- Inner half of the free-running front wheel of a toy's track.
- Datum: wheel axis and the wheel's middle plane, in mm; the inner side is negative.
- The outer half has its rim and web from +4 outward. Six three-cornered windows go through that web, between radii of 14.8 and 19.7. Three 5 mm bosses reach back to -4, on a radius of 13.6, 120 degrees apart, with holes for 2.6 x 8 screws driven from the inner side.
- The outer half's 8.4 mm hub tube passes through the middle.
- The belt's inner face runs at radius 23, to 18 either side of the middle. Its central lugs are 7 wide and 4.4 deep and must run between the halves.
- The belt drives this wheel by friction.
- A nose-first landing puts 327 N on the wheel, about half on this part.
- Grit and dust get in.
- 200,000 a year, two in each vehicle.

Splitting the wheel lets the lug groove be moulded without slides. This half is an ABS injection moulding that parts at the face of its web.

The rim has a radius of 23 mm and runs from -4 to -17, almost to the belt's edge. It tapers from 1.9 mm at the web to 1.5 mm at its free edge, which gives draft and puts the material where the landing load bends it.

The web is 1.8 mm thick and lies on the three bosses. The screws enter them by 8 - 1.8 = 6.2 mm. Its central hole, 15.2 mm across, clears the hub tube.

A thin drum fills the groove's bottom from -4 to +4 and meets the outer half's web between its windows, so stones picked up in the groove cannot drop straight into the hollow behind it. The drum's end crosses the windows, though, and grit up to about 1.6 mm can get round it there. That grit can leave the same way, or through the gap of about 3 mm round the hub tube. The drum's radius is 17.8 mm, which leaves 0.8 mm under the lugs. The wheel is not driven by the lugs, so the groove has no cross vanes.

The model, in build123d:

```python
"""Idler ring."""

import math
from build123d import *

IDLER_R = 23
TRACK_PLAY = 0.03
CLEAR_D = 3
WHEEL_HALF = 17
GROOVE_HALF = 4
VANE_T = 1.4
GROOVE_DEPTH = 5.2
IDLER_SCREW_R = 13.6


def oblong(x0, x1, y0, y1, r=0):
    return [(x0, y0, r), (x1, y0, r), (x1, y1, r), (x0, y1, r)]


def corners(points):
    """Each corner with its radius and the directions in and out."""
    spots = [Vector(p[0], p[1]) for p in points]
    for k, p in enumerate(points):
        yield spots[k], (p[2] if len(p) > 2 else 0), (spots[k] - spots[k - 1]).normalized(), (spots[(k + 1) % len(spots)] - spots[k]).normalized()


def grown(points, by):
    """The outline moved outward."""
    hand = math.copysign(1, sum(a[0] * b[1] - a[1] * b[0] for a, b in zip(points, [*points[1:], points[0]])))
    out = []
    for at, r, a, b in corners(points):
        to = at + Vector(a.Y + b.Y, -a.X - b.X) * (hand * by / (1 + a.dot(b)))
        out.append((to.X, to.Y, r and max(r + by * math.copysign(1, hand * a.cross(b).Z), 0.4)))
    return out


def outline(points):
    """A closed wire through corners (x, y) or (x, y, radius)."""
    ends, edges = [], []
    for at, r, a, b in corners(points):
        turn = math.acos(max(-1, min(1, a.dot(b))))
        reach = r * math.tan(turn / 2)
        ends.append((at - a * reach, at + (b - a).normalized() * (r / math.cos(turn / 2) - r) if reach else None, at + b * reach))
    for (start, middle, end), after in zip(ends, [*ends[1:], ends[0]]):
        if middle is not None:
            edges.append(Edge.make_three_point_arc(start, middle, end))
        edges.append(Edge.make_line(end, after[0]))
    return Wire(edges)


def block(shape, z0, z1, lean=1, grow=0, plane=Plane.XY):
    """An outline at z0, extruded to z1 with its sides leaning in by the draft angle."""
    way = plane.z_dir * math.copysign(1, z1 - z0)
    with BuildPart() as feature:
        with BuildSketch(plane.offset(z0)):
            add(Face(shape if isinstance(shape, Wire) else outline(grown(shape, grow))))
        extrude(amount=abs(z1 - z0), dir=way)
        if lean:
            draft([f for f in feature.faces() if abs(f.normal_at().dot(way)) < 0.5], Plane(plane.offset(z0).origin, z_dir=way), lean)
    return feature.solid()


def turned(profile):
    """A profile of (radius, z) revolved about z."""
    with BuildPart() as feature:
        with BuildSketch(Plane.XZ):
            add(Face(outline(profile)))
        revolve(axis=Axis.Z)
    return feature.solid()


def rim_section(radius, way):
    r = radius - TRACK_PLAY
    return [(r - 1.9, way * GROOVE_HALF), (r, way * GROOVE_HALF), (r - 0.13, way * WHEEL_HALF), (r - 1.65, way * WHEEL_HALF)]


radius = IDLER_R
screw_r = IDLER_SCREW_R
vanes = 0

drum = radius - GROOVE_DEPTH
with BuildPart() as ring:
    add(turned(rim_section(radius, -1)))
    add(turned([(screw_r - 6, -GROOVE_HALF), (radius - 1, -GROOVE_HALF), (radius - 1, -GROOVE_HALF - 1.8), (screw_r - 6, -GROOVE_HALF - 1.8)]))
    add(turned([(drum - 1.4, -GROOVE_HALF), (drum, -GROOVE_HALF), (drum - 0.1, GROOVE_HALF), (drum - 1.3, GROOVE_HALF)]))
    if vanes:
        with PolarLocations(0, vanes):  # only for a driving wheel, whose vanes push the track's lugs; this wheel has none
            add(block(oblong(drum - 0.7, radius - 0.3, -VANE_T / 2, VANE_T / 2), -GROOVE_HALF, GROOVE_HALF, 0.8))
    with PolarLocations(screw_r, 3):
        Cylinder(CLEAR_D / 2, 3 * GROOVE_HALF + 2, mode=Mode.SUBTRACT)

result = ring.part
```
